- Threaded anchor for one bolt of a drone's landing leg.
- Datum: the leg's top face, z = 0, up. The leg is an aluminium leaf 10 mm thick, bolted from below with an M6 × 25 screw.
- Above it lie a nylon saddle, the belly's skin and a nylon cradle, with holes of at least 10.4 mm through them. The cradle's top is at z = 40.
- Nobody can reach the top to hold anything while the bolt is tightened.
- Room above the cradle: 6 mm high, under a wing tube, and 11 mm radius.
- Load: 3.65 kN downward pull in a hard landing, from 1,200 N at the foot, 79 mm ahead of the front bolt, with the bolts 26 mm apart.
- The bolt must stay tight although nylon creeps.
- Four in each aircraft, 320 a year.

A bolt that squeezed 40 mm of nylon would loosen as the nylon crept. This bush passes through the whole stack, and its lower end meets the leg, so the clamp is metal on metal.

The shank is 10 mm across and 40 mm long. The M6 thread runs 18 mm up from the lower end, and the screw uses 15 of them. Round the thread the wall has 50 mm² left, so 3.65 kN makes 73 MPa, well inside 6061-T6.

An 18 mm flange, 3 mm thick, rests on the cradle and spreads the pull over about 170 mm², or 22 MPa on the nylon. The nylon pushes back 2.3 mm outside the shank and bends the flange's root, which is 31 mm round. Reckoned as a plain strip, a root 2 mm thick would bear about 400 MPa, and 6061-T6 yields at 276. At 3 mm it bears about 180 MPa, and the flange still leaves 3 mm under the wing tube. The 0.2 mm gap round the shank takes glue, which keeps the bush from turning with the bolt.

It is round throughout, so it is turned from bar. A 5 mm hole runs right through, and the lower end is chamfered to enter the stack.

The model, in FreeCAD:

```python
"""Leg bush. Passes through hardpoint, belly and saddle, so that a leg bolt clamps metal on metal."""

import FreeCAD as App
import Part
from FreeCAD import Vector

LEG_Z = 202
LEG_T = 10
LEG_BUSH = (10, 18, 3, 18)
HARDPOINT = (46, 252)

d, flange, high, deep = LEG_BUSH
length = HARDPOINT[1] - LEG_Z - LEG_T

part = Part.makeCylinder(d / 2, length)
part = part.makeChamfer(0.5, [e for e in part.Edges if abs(e.CenterOfMass.z) < 0.01])
part = part.fuse(Part.makeCylinder(flange / 2, high, Vector(0, 0, length)))
part = part.cut(Part.makeCylinder(2.5, length + high + 2, Vector(0, 0, -1)))
part = part.cut(Part.makeCylinder(3, deep))  # M6

result = part.removeSplitter()
Part.show(result)
```
